The nose of a helicopter's thin PETG canopy, about 35 g in all, needs a hold that works by itself when the pilot slides the canopy on from the front. It should catch the fuselage's floor plate, which is 1.6 mm thick. Toward its front end the plate's edges run parallel for 13 mm, 14.5 mm to each side of the middle, and end in two rounded tips. With the plate's underside as datum, the canopy's inner floor lies about 5.5 mm below in the middle and about 4 mm below at 16 mm to each side. On the plate, centred, sits a 24 mm wide speed controller that must not be touched; its front end stands 5.4 mm ahead of the plate's tips. The canopy comes off at every change of battery, the pilot can't see the joint, and it must not rattle or drop in flight. At the rear, two rubber grommets in its sides snap over posts on the fuselage and keep it from sliding forward. Five thousand canopies a year need one.

Since the pilot works blind, the clip has to find the plate. Its rear 5 mm is a mouth that opens 3 mm below and 2 mm above the plate and narrows to a channel 6 mm long. There the plate has 0.15 mm of play above and below and 0.2 mm at each edge, which is loose enough to slide, but also to rattle: at the rotor's 2800 rpm a shake of 0.11 mm is enough to throw the canopy's weight off the plate. The plate's designer is therefore asked for a strip of firm 0.5 mm felt, 6 mm long and 4 mm wide, glued under each edge of the plate where the channel comes to rest. There the mouth's lower ramp runs onto it gently; in the channel, the plate's tips would peel it off. The felt is squeezed by 0.2 mm at the throat and by 0.07 mm at the front end, where the draft has widened the channel, and it presses the lips down on the plate. Sideways the clip is held by friction on both faces of the plate. Even if it carried the whole canopy, 0.34 N at 1 g, a friction of 0.2 would need a press of 0.9 N, or 18 kPa on the two strips, and firm felt squeezed by a quarter gives more.

Two lips reach over the plate's edges and stop 13.2 mm from the middle. They overlap the plate by 1.3 mm and, when centred, pass the controller with 1.2 mm to spare, of which the play takes 0.2 mm. Lips that reached in to 12.4 mm would pass it by only 0.4 mm, and the play would take half of that. Shorter lips alone aren't enough, since they meet the controller's front end 5.4 mm before the plate's tips can steer them sideways, and a blind pilot could strike it. The plate's designer is therefore also asked to run the plate's edges on to 2 mm past the controller and then taper them in by 3 mm each over another 8 mm. Such a plate takes in a clip that is up to 3.2 mm off to one side, and centres it before the lips reach the controller. The canopy's floor stays over 2 mm below the longer tips. The side walls are 1.6 mm thick.

Under the channel the foot follows the curve of the canopy's floor with a 0.1 mm gap for glue. The mouth's underside stays clear of the floor. ABS is chosen because it moulds cleanly and bonds to PETG.

The mould parts at the throat, so mouth and channel draw in opposite directions with 0.6° of taper. A slot 2 mm high in the foot keeps it from being a thick lump.

CAD program (CadQuery, mm):

```python
"""Canopy clip. Its foot follows the canopy's floor; its two lips reach over the bottom plate's edges, and ramps lead the plate in. x points forward, and the plate's underside lies at z = 44."""

import math
import cadquery as cq

MOULDED_PLAY = 0.15                         # felt under the plate's edges takes it up
FRAME_Z = 44
BASE_FLOOR = 1.6
CONTROLLER = (42, 24, 9)
CANOPY_ROWS = [(-32, 32, 42, 156, (5, 3.4), 92), (-10, 33, 40, 155, (5, 3.4), 92), (15, 36.5, 38, 153, (4.6, 3.4), 92), (40, 37, 37, 151, (3.4, 3.4), 91),
    (65, 35.5, 37, 147, (2.8, 3.4), 89), (95, 32, 37, 140, (2.5, 3.4), 85),
               (125, 29, 39, 131, (2.4, 3.2), 80), (150, 25, 43, 118, (2.3, 3), 76), (170, 20, 48, 104, (2.2, 2.6), 72), (186, 14, 54, 88, (2.1, 2.3), 69),
                   (196, 7.5, 60, 76, 2, 67), (200, 2.5, 64, 69.5, 2, 66.5)]
CANOPY_WALL = 0.7
GLUE = 0.1
NOSE_Y = 14.5
CLIP_X = (102, 107, 113)
CLIP_RAMPS = (3, 2)                         # how far its mouth opens below and above the plate
Z = cq.Vector(0, 0, 1)


def section(x, half, z0, z1, n, mid):
    """The canopy's outline across x: two superelliptic arches that meet at the height mid."""
    edges = []
    for high, power in zip((z1 - mid, z0 - mid), n):
        turns = [k * math.pi / 400 for k in range(401)]
        fine = [cq.Vector(x, half * math.copysign(abs(math.cos(t)) ** (2 / power), math.cos(t)), mid + high * (math.sin(t) ** (2 / power) if 0 < k < 400 else 0))
            for k, t in enumerate(turns)]
        run = [0.0]
        for a, b in zip(fine, fine[1:]):
            run.append(run[-1] + (b - a).Length)
        points = [fine[0]]
        for k in range(1, 16):
            s = run[-1] * k / 16
            i = next(j for j, r in enumerate(run) if r > s) - 1
            points.append(fine[i] + (fine[i + 1] - fine[i]) * ((s - run[i]) / (run[i + 1] - run[i])))
        points.append(fine[-1])
        tangents = [Z * math.copysign(run[-1] / 16, way * high) for way in (1, -1)]
        edges.append(cq.Edge.makeSpline(points, tangents, parameters=[float(k) for k in range(17)], scale=False))
    return cq.Wire.assembleEdges(edges)


def even(rows, count=24):
    """Rows at even steps, on curves that pass through the given ones and never overshoot them."""
    flat = [(*r[:4], *(r[4] if isinstance(r[4], tuple) else (r[4], r[4])), r[5]) for r in rows]
    steps = [math.hypot(b[0] - a[0], max(abs(v - u) for u, v in zip(a[1:4], b[1:4]))) for a, b in zip(flat, flat[1:])]
    rates = [[(v - u) / h for u, v in zip(a, b)] for a, b, h in zip(flat, flat[1:], steps)]
    slopes = [rates[0], *([2 * p * q / (p + q) if p * q > 0 else 0 for p, q in zip(a, b)] for a, b in zip(rates, rates[1:])), rates[-1]]
    out = []
    for i in range(count):
        s, k = i * sum(steps) / (count - 1), 0
        while k < len(steps) - 1 and s > steps[k]:
            s, k = s - steps[k], k + 1
        t, h = s / steps[k], steps[k]
        r = [(1 + 2 * t) * (1 - t) ** 2 * a + t * (1 - t) ** 2 * h * p + t * t * (3 - 2 * t) * b + t * t * (t - 1) * h * q
            for a, b, p, q in zip(flat[k], flat[k + 1], slopes[k], slopes[k + 1])]
        out.append((*r[:4], (r[4], r[5]), r[6]))
    return out


def pod(inset=0.0):
    """The canopy's closed body, or that body less a wall."""
    rows, wires = even(CANOPY_ROWS), []
    for k, (x, half, z0, z1, n, mid) in enumerate(rows):
        a, b = rows[max(k - 1, 0)], rows[min(k + 1, len(rows) - 1)]
        wide, low, high = (math.atan2(abs(b[i] - a[i]), b[0] - a[0]) for i in (1, 2, 3))
        back = inset * math.sin(wide) if k else -inset
        across = lambda slope: (inset - back * math.sin(slope)) / math.cos(slope)
        wires.append(section(x - back, half - across(wide), z0 + across(low), z1 - across(high), n, mid))
    return cq.Solid.makeLoft(wires)


under, over, wide, tip = FRAME_Z - MOULDED_PLAY, FRAME_Z + BASE_FLOOR + MOULDED_PLAY, NOSE_Y + 0.2, CONTROLLER[1] / 2 + 1.2       # tip: where the lips end, beside the controller
(mouth, throat, end), (down, up) = CLIP_X, CLIP_RAMPS


def jaws(plane, low):
    """The clip's outline across x, from the height low up to its lips."""
    side, top, radius = wide + 1.6, over + up + 0.6, 0.5
    return (
        cq.Workplane(plane)
        .moveTo(side, low)
        .lineTo(side, top - radius)
        .tangentArcPoint((-radius, radius))
        .lineTo(tip, top)
        .lineTo(tip, over)
        .lineTo(wide, over)
        .lineTo(wide, under)
        .lineTo(-wide, under)
        .lineTo(-wide, over)
        .lineTo(-tip, over)
        .lineTo(-tip, top)
        .lineTo(-side + radius, top)
        .tangentArcPoint((-radius, -radius))
        .lineTo(-side, low)
        .close()
    )


forward = cq.Plane((throat, 0, 0), (0, 1, 0), (1, 0, 0))
backward = cq.Plane((throat, 0, 0), (0, -1, 0), (-1, 0, 0))

foot = jaws(forward, 30).extrude(end - throat, taper=0.6).intersect(cq.Workplane(obj=pod(CANOPY_WALL + GLUE)))
lead = jaws(backward, under - down - 0.5).extrude(throat - mouth, taper=0.6)
pocket = (
    cq.Workplane(cq.Plane((end, 0, under - 2.4), (0, -1, 0), (-1, 0, 0)))
    .rect(2 * wide - 6 - 2 * 0.8, 2 - 2 * 0.8)
    .offset2D(0.8)
    .extrude(end - throat, taper=0.6)
)
ramps = (
    cq.Workplane("XZ")
    .polyline([(mouth, under - down), (throat, under), (throat, over), (mouth, over + up)])
    .close()
    .extrude(wide, both=True)
)

result = foot.union(lead).cut(pocket).cut(ramps)
```
